We need the first driver in a hobby servo's gear train, fixed to the motor shaft. Take the motor's front face as datum. The shaft is 1.5 mm across and ends 3.6 mm above the face; a boss 5 mm across rises 1 mm around it.

The mating wheel is acetal, module 0.3, 49 teeth, 20° pressure angle, with its teeth shifted inward by 0.35 module. Its axis is 9 mm away and its teeth lie 2.2 to 3.1 mm above the datum. Motor and pinion go together through a 4.6 mm hole, closed 3.9 mm above the datum.

Stall torque is 3.4 mN m, speed 12,500 rpm, in both directions, at up to 60 °C. The fixing must not creep loose. 100,000 are needed each year.

At module 0.3, centres of 9 mm ask for 60 teeth in all, so the wheel's 49 leave 11 for the pinion. At 20° an unshifted gear undercuts below 17 teeth, and (17 - 11) / 17 = 0.35 module of outward shift cures that. It matches the wheel's inward shift and keeps the centres at 9 mm. The tips come to 4.1 mm across and pass the 4.6 mm hole.

The pinion is free-cutting brass, turned from bar, reamed and hobbed on its own bore so that the teeth run true. The bore is 1.48 mm, a 0.02 mm press on the shaft. Acetal would relax under that stretch and slip when warm.

It is 2 mm long and sits flush with the shaft's end. The 0.9 mm wheel then stays fully in mesh with about 0.5 mm to spare at each end. A small chamfer at the bore starts the press.

The part in CadQuery (millimetres):

```python
"""Pinion. Origin on the axis, in the chamfered end toward the motor, 1.6 mm above the motor's front face; the shaft's end is toward +z."""

from math import acos, cos, pi, radians, sin, tan
import cadquery as cq

MESH_1 = (0.3, 11, 49, 20, 0.35, 0)
BACKLASH = 0.03  # half of it is taken off this pinion's teeth, half off the wheel's
PINION_H, PINION_BORE, PINION_LEAD_IN = 2, 1.48, 0.1


def polar(r, angle):
    return r * cos(angle), r * sin(angle)


def gear_outline(module, teeth, pressure_angle, shift, thicker, turn=0):
    """Involute teeth with rounded roots; one tooth points along +x before the outline is turned."""
    pressure = radians(pressure_angle)
    pitch_r = module * teeth / 2
    base_r, tip_r, root_r = pitch_r * cos(pressure), pitch_r + module * (1 + shift), pitch_r - module * (1.25 - shift)
    foot_r = max(base_r, root_r + 0.35 * module)
    thickness = pi / 2 + 2 * shift * tan(pressure) + thicker - BACKLASH / module / 2
    radii = [foot_r + (tip_r - foot_r) * (k / 4) ** 1.5 for k in range(5)]
    flank = [(r, thickness / teeth + tan(pressure) - pressure - tan(acos(base_r / r)) + acos(base_r / r)) for r in radii]
    step = 2 * pi / teeth
    outline = cq.Workplane("XY").moveTo(*polar(foot_r, radians(turn) - flank[0][1]))
    for k in range(teeth):
        middle = k * step + radians(turn)
        rising = [polar(r, middle - half) for r, half in flank]
        falling = [polar(r, middle + half) for r, half in reversed(flank)]
        outline = (
            outline.spline(rising[1:], includeCurrent=True)
            .threePointArc(polar(tip_r, middle), falling[0])
            .spline(falling[1:], includeCurrent=True)
            .threePointArc(polar(root_r, middle + step / 2), polar(foot_r, middle + step - flank[0][1]))
        )
    return outline.close()


def pinion_outline(mesh):
    """It has a gap along +x if its wheel has a tooth along -x."""
    module, teeth, wheel_teeth, angle, shift, thicker = mesh
    return gear_outline(module, teeth, angle, shift, thicker, 0 if wheel_teeth % 2 else 180 / teeth)


pinion = (
    pinion_outline(MESH_1)
    .extrude(PINION_H)
    .faces("<Z")
    .workplane(origin=(0, 0, 0))
    .cskHole(PINION_BORE, PINION_BORE + 2 * PINION_LEAD_IN, 90)
)

result = pinion
```
